This disc links the two planetary stages of an actuator: it takes torque from three planet pins and passes it to a sun gear.

Datum is the face toward the planets.
- Pins: three, at 15 mm radius and 120° apart, each with a spigot 7.024 mm thick and 6.8 long, pressed in from the datum side.
- Thrust washers, 14 mm outside, bear on the datum face round each pin.
- Sun: its 18 teeth, module 0.8, 20°, run on as a spline with tips turned to 15.03 mm. It is pressed in from the other side.

The next part stands 8 mm beyond the datum face, and a ring of 55.2 mm bore surrounds the disc.

Peak torque is 41 Nm. Each pin carries 0.91 kN, centred 5.6 mm out from the datum face. Speed reaches 686 rpm, in oil. 400 a year.

Overhung pins tilt in short holes, so I use the room: 7 mm thick, with 1 mm left to the part behind. Each hole then reacts 0.91 × 5.6 = 5.1 Nm of bending along the pin's whole spigot.

The diameter is 44 mm. A 14 mm washer at 15 mm radius reaches exactly to the edge, so only the 0.5 mm edge chamfer leaves it unsupported, and 3.5 mm of steel remains outside each pin hole.

The sun needs no key. A broached spline, 13 mm at the tips and 15 at the roots, grips its teeth with about 0.01 mm of interference. The 41 Nm act at 7 mm radius on 18 flanks, each about 1 × 6.5 mm: roughly 50 MPa.

That suits 42CrMo4 bar, quenched and tempered before machining. The pin holes are reamed, and nothing is hardened afterwards that could move them.

The model, in CadQuery:

```python
"""Input carrier."""

import math
import cadquery as cq

EDGE = 0.3
PLANETS, PRESSURE_ANGLE = 3, 20
OUT_MODULE = 0.8
OUT_SUN_Z = 18
IN_MODULE = 0.5
IN_SUN_Z = 12
IN_PLANET_Z = 48
THINNING = 0.003  # off the thickness of the sun's teeth
IN_ORBIT = IN_MODULE * (IN_SUN_Z + IN_PLANET_Z) / 2
PLANET_ANGLES = [k * 360 / PLANETS for k in range(PLANETS)]
IN_CARRIER_D, IN_CARRIER_T, SPLINE_D, SPLINE_BORE = 44, 7, 15, 13
IN_PIN_D = 7


def polar(r, angle):
    return r * math.cos(math.radians(angle)), r * math.sin(math.radians(angle))


def circle(r, angles):
    return [polar(r, a) for a in angles]


def flank(module, teeth, shift, thinning, inner, outer, steps=4):
    """Polar points (radius, degrees from the tooth's middle) up an involute flank."""
    alpha = math.radians(PRESSURE_ANGLE)
    base = module * teeth / 2 * math.cos(alpha)
    half = (math.pi / 2 + 2 * shift * math.tan(alpha) - thinning / module) / teeth + math.tan(alpha) - alpha
    low, high = (math.sqrt(max(r / base, 1) ** 2 - 1) for r in (inner, outer))
    rolls = [low + (high - low) * math.sqrt(k / steps) if low == 0 else low + (high - low) * k / steps for k in range(steps + 1)]
    return [(base * math.hypot(1, t), math.degrees(half - t + math.atan(t))) for t in rolls]


def gear_outline(module, teeth, shift, thinning, inner, outer):
    """The outline of an involute gear with a tooth at +x, between two radii."""
    side, step = flank(module, teeth, shift, thinning, inner, outer), 360 / teeth
    outline = cq.Workplane("XY").moveTo(*polar(inner, -side[0][1]))
    for k in range(teeth):
        up, down = ([polar(r, k * step + way * a) for r, a in side] for way in (-1, 1))
        heel, next_foot = (polar(inner, k * step + a) for a in (side[0][1], step - side[0][1]))
        outline = (
            outline.lineTo(*up[0])
            .spline(up[1:], includeCurrent=True)
            .threePointArc(polar(outer, k * step), down[-1])
            .spline(down[-2::-1], includeCurrent=True)
            .lineTo(*heel)
            .threePointArc(polar(inner, (k + 0.5) * step), next_foot)
        )
    return outline.close()


SPLINE_FORM = (OUT_MODULE, OUT_SUN_Z, 0, THINNING + 0.01, SPLINE_BORE / 2 - 0.1, SPLINE_D / 2)  # tight on the sun's flanks

carrier = (
    cq.Workplane("XY")
    .circle(IN_CARRIER_D / 2)
    .circle(SPLINE_BORE / 2)
    .extrude(IN_CARRIER_T)
    .faces("|Z")
    .edges(cq.selectors.RadiusNthSelector(-1))
    .chamfer(0.5)
    .faces("|Z")
    .edges(cq.selectors.RadiusNthSelector(0))
    .chamfer(EDGE)
    .faces("<Z")
    .workplane(origin=(0, 0, 0))
    .pushPoints(circle(IN_ORBIT, PLANET_ANGLES))
    .cskHole(IN_PIN_D, IN_PIN_D + 2 * EDGE, 90)
    .cut(gear_outline(*SPLINE_FORM).extrude(IN_CARRIER_T))
)

result = carrier
```
